This part carries an explosion-proof cable gland in a box wall and houses its seal; 30,000 are needed a year, for salt air. Measured from the rim where the pressure nut's flange stops, the nut's M25 x 1.5 thread reaches 11.5 mm deep and a 23.2 mm washer travels to 14.3 mm. The rubber seal, 23.3 mm across, ends at 19 mm in a nose tapering at 35 degrees to the axis down to 18.4 mm; cables reach 14 mm.

The wall's face lies at 22 mm, with a flat pad 34 mm across. Its hole is tapped M20 x 1.5 and countersunk to 21 mm, or plain, up to 20.5 mm, with a locknut behind. The entry may reach 15 mm in, with eight full threads. A 20 x 2.5 mm O-ring seals the pad, and metal must touch it for earthing. Spanners apply 15 N m; the rubber presses with 16 MPa and 4.5 kN.

Free-cutting C360 brass, turned from 30 mm hexagon bar and nickel-plated, gives the spanner flats without milling. The barrel is 29 mm across, which leaves 2 mm of wall outside the M25 thread: 16 x 25 / (2 x 2) = 100 MPa, against a yield of about 300.

The thread runs out at 11.8 mm into a smooth 23.5 mm chamber, equal to its core, so the washer never meets a relief groove. Thread, chamber and 35 degree seat are cut in one chucking. A flat ledge at 19 mm backs the seal's nose, and its edge is rounded 0.4 mm to spare the rubber. The passage is 14.2 mm.

The O-ring's groove, 21.2 to 27.4 mm and 1.9 mm deep, clears the countersink and is turned with a face-grooving tool, whose marks run along the seal and not across it. A 1 mm land outside it bears on the pad, limits the squeeze and earths the gland. An 18 mm relief behind the M20 thread lets that land seat, and leaves 12.4 mm of full thread.

CAD program (CadQuery, mm):

```python
"""Body."""

from math import cos, radians, tan
import cadquery as cq

EDGE = 0.3
FLATS = 30  # half-hard hexagon bar of body and pressure nut, spanner size to ISO 272
FACE_D = 29.8  # of the body's collar and the nut's outer face
BEVEL = tan(radians(30))  # slope of the hexagons' corners and of the threads' flanks
BARREL_D = 29
HEX_FROM = 13
HEX_TO = 18.5
BODY_CORNERS = 33
SHOULDER = 22  # bears on the wall outside the O-ring
SHOULDER_EDGE = 0.2
GROOVE_IN = 21.2  # the O-ring's face groove lies outside the wall's hole and its countersink
GROOVE_OUT = 27.4  # four fifths full
GROOVE_DEPTH = 1.9  # the wall squeezes the cord by nearly a quarter
ENTRY_D = 20  # M20 x 1.5 to IEC 60423, class 6g to ISO 965
ENTRY_L = 15  # eight full threads between neck and chamfer, as IEC 60079-1 asks
LEAD_IN = 0.9  # chamfer at the entry's end, down to the neck's diameter
BODY_L = SHOULDER + ENTRY_L
NECK_D = 18  # thread relief that lets the shoulder seat on a tapped wall
NECK_L = 1.1
GLAND_D = 25  # M25 x 1.5 between barrel and pressure nut
GLAND_L = 11.8  # runs out without a relief, so that no groove takes the rubber or the ring
CHAMBER_D = 23.5  # also the thread's core, in the middle of 6H
LEDGE_AT = 19  # the conical seat ends on a flat ledge that backs the seal's nose
LEDGE_R = 0.4  # spares the rubber
PASSAGE_D = 14.2
OUTLET_R = 1  # spares the sheath
SEAL_D = 23.3
TAPER_L = 3.5
TAPER = tan(radians(35))  # slope of the seal's nose and of its seat
TIP_D = SEAL_D - 2 * TAPER_L * TAPER
SEAT_AT = LEDGE_AT - (CHAMBER_D - TIP_D) / 2 / TAPER


def bevel_l(d, other_d):
    """Length of a bevel between two diameters."""
    return abs(d - other_d) / 2 * BEVEL


BARREL_OUTLINE = [
    (BARREL_D - 2 * EDGE, 0), (BARREL_D, EDGE), (BARREL_D, HEX_FROM),
    (BODY_CORNERS, HEX_FROM + bevel_l(BODY_CORNERS, BARREL_D))]
ENTRY_OUTLINE = [
    (BODY_CORNERS, HEX_TO - bevel_l(BODY_CORNERS, FACE_D)), (FACE_D, HEX_TO),
    (FACE_D, SHOULDER - SHOULDER_EDGE), (FACE_D - 2 * SHOULDER_EDGE, SHOULDER),
    (ENTRY_D, SHOULDER), (ENTRY_D, BODY_L - LEAD_IN), (NECK_D, BODY_L)]
SEAT_OUTLINE = [(CHAMBER_D, SEAT_AT), (TIP_D, LEDGE_AT)]


def turned(points):
    """The solid turned about Z from a closed section of (radius, z) points."""
    return cq.Workplane("XZ").polyline(points).close().revolve(360, (0, 0, 0), (0, 1, 0))


def section(outline):
    """The half section between an outline and the axis."""
    return [(0, outline[0][1]), *((d / 2, z) for d, z in outline), (0, outline[-1][1])]


def relief(floor_d, crest_d, z, length):
    """The section of a thread relief: square at z, with a flank as steep as the thread's at its far end."""
    flank = bevel_l(crest_d, floor_d)
    return [(crest_d / 2, z), (floor_d / 2, z), (floor_d / 2, z + length), (crest_d / 2, z + length + flank)]


body = (
    cq.Workplane("XY")
    .polygon(6, FLATS / cos(radians(30)))
    .extrude(BODY_L)
    .intersect(turned(section(BARREL_OUTLINE + ENTRY_OUTLINE)))
    .cut(turned(relief(NECK_D, ENTRY_D, SHOULDER, NECK_L)))
)

# O-ring groove
groove = (
    cq.Workplane("XY", origin=(0, 0, SHOULDER))
    .circle(GROOVE_OUT / 2)
    .circle(GROOVE_IN / 2)
    .extrude(-GROOVE_DEPTH)
)
body = body.cut(groove)

# Thread, seal chamber, conical seat, ledge and cable passage
bore = [(GLAND_D, 0), (GLAND_D, GLAND_L), (CHAMBER_D, GLAND_L + bevel_l(GLAND_D, CHAMBER_D)), *SEAT_OUTLINE,
        (PASSAGE_D, LEDGE_AT), (PASSAGE_D, BODY_L)]
body = body.cut(turned(section(bore)))
body = body.faces("<Z").edges(cq.selectors.RadiusNthSelector(0)).chamfer(EDGE)
body = body.edges(cq.selectors.RadiusNthSelector(0)).edges("<Z").fillet(LEDGE_R)
body = body.faces(">Z").edges(cq.selectors.RadiusNthSelector(0)).fillet(OUTLET_R)

result = body
```
